Each side of a robot's wrist fork has an open bay, one with a running belt and one with cables, and a cover must keep out grinding dust and weld spatter. The opening is a slot with round ends of 31.3 mm radius, centred 150 mm apart. Round it runs a flat land that ends at 39 mm radius. Six M3 threads lie in the land: two at each end, 35 mm from that end's centre and 45° off the long axis, and two midway along, 35 mm to either side. A rubber gasket, 1 mm thick and pressed to 0.8, goes between. Covers are taken off for service and get knocked by workpieces; 800 a year.

A flat plate is enough, as the bay has its own depth. It is laser-cut from 2 mm 5052-H32, light at the end of an arm and free of rust where the coating gets knocked.

The outline repeats the land's shape at 38.5 mm radius. It stays 0.5 mm inside the land's edge, so nothing catches on it, and covers the gasket out to its rim. Overall it is 227 by 77 mm. The 3.4 mm holes leave 1.8 mm of metal to the edge, and a 5.7 mm button head still sits fully on the sheet.

The holes mirror about both axes, so one cover fits either side and either way up.

The screws are about 100 mm apart along the straight sides. Whether 2 mm sheet presses the gasket evenly over that length is to be tested with dust. The plate is tumbled and powder coated.

CAD program (FreeCAD, mm):

```python
"""Wrist cover."""

import math

import FreeCAD as App
import Part
from FreeCAD import Vector

SIDES = (-1, 1)
CLEARANCE = {3: 3.4, 4: 4.5, 5: 5.5, 6: 6.6, 8: 9, 10: 11, 12: 13.5, 16: 18}


def polar(radius, angle, centre=(0, 0)):
    return centre[0] + radius * math.cos(math.radians(angle)), centre[1] + radius * math.sin(math.radians(angle))


J5_MOTOR_X = -150
COVER_RADIUS, COVER_SHEET, COVER_SCREW_RADIUS = 38.5, 2, 35
COVER_SCREWS = [p for side in SIDES for p in (polar(COVER_SCREW_RADIUS, side * 45), (J5_MOTOR_X / 2, side * COVER_SCREW_RADIUS), polar(COVER_SCREW_RADIUS, side * 135, (J5_MOTOR_X, 0)))]


def cheek(radius):
    """Two circles and the tangents between them."""
    a, b = Vector(0, -radius, 0), Vector(0, radius, 0)
    c, d = Vector(J5_MOTOR_X, radius, 0), Vector(J5_MOTOR_X, -radius, 0)
    return Part.Face(Part.Wire([
        Part.Arc(a, Vector(radius, 0, 0), b).toShape(),
        Part.LineSegment(b, c).toShape(),
        Part.Arc(c, Vector(J5_MOTOR_X - radius, 0, 0), d).toShape(),
        Part.LineSegment(d, a).toShape(),
    ]))


cover = cheek(COVER_RADIUS).extrude(Vector(0, 0, COVER_SHEET))
for x, y in COVER_SCREWS:
    cover = cover.cut(Part.makeCylinder(CLEARANCE[3] / 2, COVER_SHEET + 2, Vector(x, y, -1)))

result = cover
Part.show(result)
```
